Two grippers stand at right angles on a yoke; this side plate alone decides where they sit. Its inner face is z 0, the swivel axis the origin, and x and y point to the grippers.

- Shaft hub: 24 in diameter, enters 1.8. An M5 screw on the axis; two 4 mm dowels at 8.5 radius, at 140 and 310 degrees, standing out 5.5. Air arrives about 7 out along x and along y.
- Cross plates: they bear 47 from the axis on x and on y, each with two M4 screws and 6 mm centring sleeves, 10 either side of the middle, at z 5.5. Air passes between each pair, through a 5 x 1 O-ring.
- Stop lever on the outer face at z 11: M4 with sleeves at (24, 7) and (7, 24). It brings in 560 N blows. Lead clips: M3 at (41, 4.5) and (4.5, 41).
- A fixed bracket hangs 17 above the axis through the whole swing.

Drive torque is 8.9 N m, air 7 bar. 200 a year.

Everything that places the yoke meets here, so all dowel holes and sleeve seats are reamed in this one plate of 6061-T6, milled and black anodised.

It is an L, 11 thick, with limbs 30 wide. The thickness leaves 2.5 on each side of the 6 mm sleeves in the limb ends, and 2 beside the O-ring's seat. The inner corner has a 10 mm radius.

The outer corner is cut off by 10. Left square it would reach 21.2 from the axis and strike the bracket at 17; cut, it reaches 15.8.

The dowels carry 8.9/(2 × 0.0085) = 524 N each. Over 4 x 5.5 mm that is 24 MPa, low enough for aluminium that is loaded both ways.

A 3.5 mm drilling from each limb's end runs inward to meet a short hole from the hub. The end face seals with its O-ring, so neither line needs a plug. The M5 screw's seat is 8 deep, so its head stays 3 below the outer face.

CAD program (build123d, mm):

```python
"""Rear cheek."""

from dataclasses import dataclass
from math import cos, radians, sin, tan
from build123d import *

PITCH = {3: 0.5, 4: 0.7, 5: 0.8, 6: 1.0}
LEAD = 0.3  # lead-in at small seats
PORT_SEAT = (7, 0.75)  # for a 5 x 1 face O-ring
AIR_D = 2.5
SLEEVE_D = 6
SLEEVE_L = 3
SHAFT_SCREW_HOLE = 5.3
HUB_DOWEL_D, HUB_DOWEL_R, HUB_DOWEL_ANGLES = 4, 8.5, (140, 310)  # they drive the yoke, and stand as far apart as the air ports allow
HUB_D = 24
HUB_RECESS = 1.8
HUB_PORT_R = 7
CHEEK_T = 11
LIMB_W = 30
LIMB_L = 47
CHEEK_CORNER = 10
CHEEK_FILLET = 10
NOTCH_AT, NOTCH_W, NOTCH_DEPTH = 8, 8, 1
PIVOT_SEAT = (9, 8)
LIMB_SCREW = 10
LIMB_AIR_D = 3.5
CLIP_AT = (41, 4.5)
LEVER_SCREW = (24, 7)
NX = (-1, 0, 0)
NY = (0, -1, 0)
PZ = (0, 0, 1)
NZ = (0, 0, -1)
BOTH = (1, -1)


@dataclass(frozen=True)
class Bore:
    """Equal holes: their mouths, their way into the metal, and the steps that they are cut in."""

    name: str
    spots: list
    along: tuple
    d: float  # of the drill; none for a counterbore or a chamfer alone
    deep: float  # of its full diameter
    point: int = 140
    tap: tuple = ()  # size, pitch, depth
    ream: tuple = ()  # diameter, depth
    seat: tuple = ()  # diameter and depth of a flat counterbore
    mouth: float = 0  # diameter of a 90 degree countersink or lead-in

    @property
    def tip(self):
        return self.deep + self.d / 2 * tan(radians(90 - self.point / 2))

    def solid(self):
        steps = [s for s in (self.seat, self.tap[::2], self.ream, (self.d, self.deep)) if s and s[0]]
        corners, z = [(0, 0)], 0
        if self.mouth:
            z = (self.mouth - (steps[0][0] if steps else 0)) / 2
            corners += [(self.mouth / 2, 0)]
        for d, depth in steps:
            if depth > z:
                corners += [(d / 2, z), (d / 2, depth)]
                z = depth
        corners += [(0, max(z, self.tip))]
        return Solid.revolve(Face(Wire.make_polygon([(r, 0, h) for r, h in corners])), 360, Axis.Z)


def tapped(name, spots, along, size, thread, pitch=None, deep=None, **more):
    pitch = pitch or PITCH[size]
    return Bore(name, spots, along, round(size - pitch, 2), deep or thread + 2 * pitch, tap=(size, pitch, thread), **more)


def reamed(name, spots, along, d, depth, **more):
    return Bore(name, spots, along, round(d - 0.2, 1), depth + 0.5, ream=(d, depth), mouth=round(d + 2 * LEAD, 1), **more)


def bored(name, spots, along, d, depth, lead=0.5):
    return Bore(name, spots, along, round(d - 0.6, 1), depth, point=180, ream=(d, depth), mouth=d + 2 * lead)


def sleeve_seat(spots, along):
    return reamed("sleeve seat", spots, along, SLEEVE_D, SLEEVE_L / 2 + 0.2, point=180)


def drill(bores):
    """Cuts a table of holes into the part that is being built."""
    for bore in bores:
        with Locations(*[Plane(spot, z_dir=bore.along) for spot in bore.spots]):
            add(bore.solid(), mode=Mode.SUBTRACT)


def outline(*corners):
    """A face through corners (x, y) or (x, y, radius)."""
    area = sum(a[0] * b[1] - b[0] * a[1] for a, b in zip(corners, corners[1:] + corners[:1]))
    face = Face(Wire.make_polygon([c[:2] for c in (corners if area > 0 else corners[::-1])]))
    for x, y, radius in (c for c in corners if len(c) == 3):
        face = face.fillet_2d(radius, [face.vertices().sort_by_distance((x, y, 0))[0]])
    return face


def rounded(length, width, radius, x=0, y=0):
    return outline(*[(x + a * length / 2, y + b * width / 2, radius) for a, b in ((1, 1), (-1, 1), (-1, -1), (1, -1))])


def polar(radius, angle, z=0):
    return (radius * cos(radians(angle)), radius * sin(radians(angle)), z)


HUB_DOWELS = [polar(HUB_DOWEL_R, angle)[:2] for angle in HUB_DOWEL_ANGLES]
LEVER_SCREWS = [LEVER_SCREW, LEVER_SCREW[::-1]]
CHEEK_HOLES = [
    Bore("shaft screw", [(0, 0, CHEEK_T)], NZ, SHAFT_SCREW_HOLE, CHEEK_T + 0.5, seat=PIVOT_SEAT),
    bored("hub recess", [(0, 0, 0)], PZ, HUB_D, HUB_RECESS, lead=LEAD),
    Bore("air inlets", [(x, y, HUB_RECESS) for x, y in ((HUB_PORT_R + 0.5, 0), (0, HUB_PORT_R + 0.5))], PZ, AIR_D, CHEEK_T / 2),
]
REAR_CHEEK_HOLES = [
    reamed("hub dowels", [(x, y, HUB_RECESS) for x, y in HUB_DOWELS], PZ, HUB_DOWEL_D, 6),
    tapped("stop lever screws", [(x, y, CHEEK_T) for x, y in LEVER_SCREWS], NZ, 4, CHEEK_T + 1.5),
    sleeve_seat([(x, y, CHEEK_T) for x, y in LEVER_SCREWS], NZ),
    tapped("clip screws", [(*CLIP_AT, CHEEK_T), (*CLIP_AT[::-1], CHEEK_T)], NZ, 3, 6),
]
for inward, on_end in ((NX, lambda across: (LIMB_L, across, CHEEK_T / 2)), (NY, lambda across: (across, LIMB_L, CHEEK_T / 2))):
    CHEEK_HOLES += [
        tapped("cross plate screws", [on_end(s * LIMB_SCREW) for s in BOTH], inward, 4, 12),
        Bore("air line", [on_end(0)], inward, LIMB_AIR_D, LIMB_L - HUB_PORT_R, seat=PORT_SEAT),
    ]
    REAR_CHEEK_HOLES.append(sleeve_seat([on_end(s * LIMB_SCREW) for s in BOTH], inward))


def cheek_outline():
    half = LIMB_W / 2
    return outline((-half, CHEEK_CORNER - half), (CHEEK_CORNER - half, -half), (LIMB_L, -half), (LIMB_L, half), (half, half, CHEEK_FILLET), (half, LIMB_L), (-half, LIMB_L))


def cheek_notches():
    # A shallow seat for a switch cam in the back of each limb
    out = -LIMB_W / 2 + NOTCH_DEPTH - 3
    return [rounded(NOTCH_W, 6, 1.6, NOTCH_AT, out), rounded(6, NOTCH_W, 1.6, out, NOTCH_AT)]


def cheek_blank():
    with BuildPart() as part:
        extrude(cheek_outline(), CHEEK_T, dir=PZ)
        for notch in cheek_notches():
            extrude(notch, CHEEK_T, dir=PZ, mode=Mode.SUBTRACT)
        drill(CHEEK_HOLES)
    return part.part


with BuildPart() as part:
    add(cheek_blank())
    drill(REAR_CHEEK_HOLES)

result = part.part
```
